Two small toy gearboxes share this middle gear, which makes 60,000 a year. It takes the drive from one gear and passes it to the next.

- Turns freely on a fixed steel pin of 1.5 mm at about 370 rpm.
- Driven by an acetal pinion: module 0.5, 8 teeth, profile shift +0.4, 7.0 mm away. This stage must reduce 2.5:1.
- Drives an acetal wheel, module 0.5, profile shift -0.4: 30 teeth at 9.5 mm in one gearbox, 36 teeth at 11.0 mm in the other.
- Along the pin, from the gear's outer face: the driving pinion ends at 2.6 mm, the driven wheel lies from 2.9 to 5.9 mm.
- End stops 6.6 mm apart in the tighter gearbox; some play must remain.
- Torque with the motor stalled: 25 mN m.

The ratio and the 7.0 mm centres give a 20-tooth wheel. The 9.5 and 11.0 mm centres both give an 8-tooth pinion, so one piece suits both gearboxes.

Wheel and pinion are moulded as one, with no joint to slip. Both neighbours are acetal, so this gear is nylon 6; unlike plastics wear less on each other.

Eight teeth would be badly undercut at standard form. A shift of +0.4 thickens their roots, and -0.4 on the wheel keeps the centre distance standard. About 0.8 mm of wall remains between the pinion's root and the 1.6 mm bore.

At stall the pinion tooth carries 25 mN m / 2 mm = 12.5 N. Over 3 mm of face, with a form factor near 0.3, that is about 28 MPa, acceptable for short stalls.

The wheel is 2.5 mm wide and the whole gear 6.2 mm long, which leaves at least 0.4 mm of end play. Both sets of teeth lie in one mould half, so they stay concentric.

CAD program (build123d, mm):

```python
"""Second gear."""

from functools import cache
from math import acos, cos, degrees, radians, sin, tan
from build123d import *

DRAFT = 1
BACKLASH = 0.2
FINE, FINE_SHIFT, FINE_BACKLASH = 0.5, 0.4, 0.1
PINION_TEETH = 8
SECOND_TEETH = 20
FACE = 2.5
SECOND_LONG = 6.2
GEAR_BORE = 1.6
SIDES = (1, -1)  # left, right


def polar(radius, angle):
    return radius * cos(radians(angle)), radius * sin(radians(angle))


def turned(*outline):
    """A solid of revolution about z from (radius, z) corners."""
    with BuildPart() as part:
        with BuildSketch(Plane.XZ):
            Polygon(*outline, align=None)
        revolve()
    return part.part


def post(d, start, end, draft=DRAFT):
    """A round boss or core pin along z, d across at its end and wider at its start."""
    return turned((0, start), (d / 2 + abs(end - start) * tan(radians(draft)), start), (d / 2, end), (0, end))


def put(feature, *places, mode=Mode.ADD):
    """Adds a feature to the piece in hand, once at each place."""
    with Locations(*(places or [Location()])):
        add(feature, mode=mode)


def cut(feature, *places):
    put(feature, *places, mode=Mode.SUBTRACT)


def teeth(module, count, shift=0.0, backlash=BACKLASH, addendum=1.0):
    """Outline of a 20 degree involute gear with a tooth on +x."""
    pitch, pressure = module * count / 2, radians(20)
    base, tip, root = pitch * cos(pressure), pitch + module * (addendum + shift), pitch - module * (1.25 - shift)
    thick = module * (radians(90) + 2 * shift * tan(pressure)) - backlash / 2

    def half(r):
        roll = acos(min(base / r, 1))
        return degrees(thick / (2 * pitch) + tan(pressure) - pressure - tan(roll) + roll)

    low = base if base > root + 0.1 * module else root
    with BuildSketch() as sketch:
        with BuildLine():
            for at in (360 * k / count for k in range(count)):
                for side in SIDES:
                    ThreePointArc(*[polar(r, at + side * half(r)) for r in (low, (low + tip) / 2, tip)])
                    if low > root:
                        Line(polar(root, at + side * half(root)), polar(low, at + side * half(low)))
                ThreePointArc(*[polar(tip, at + k * half(tip)) for k in (-1, 0, 1)])
                Line(polar(root, at + half(root)), polar(root, at + 360 / count - half(root)))
        make_face()
    face = sketch.face()
    return face if face.normal_at().Z > 0 else -face


def pinion_outline():
    return teeth(FINE, PINION_TEETH, FINE_SHIFT, FINE_BACKLASH, 0.85)


def wheel_outline(count):
    return teeth(FINE, count, -FINE_SHIFT, FINE_BACKLASH)


def compound_gear(count, long):
    with BuildPart() as part:
        extrude(pinion_outline(), long)
        extrude(wheel_outline(count), FACE)
        cut(post(GEAR_BORE, 0, long, 0))
    return part.part


@cache
def make_second_gear():
    return compound_gear(SECOND_TEETH, SECOND_LONG)


result = make_second_gear()
```
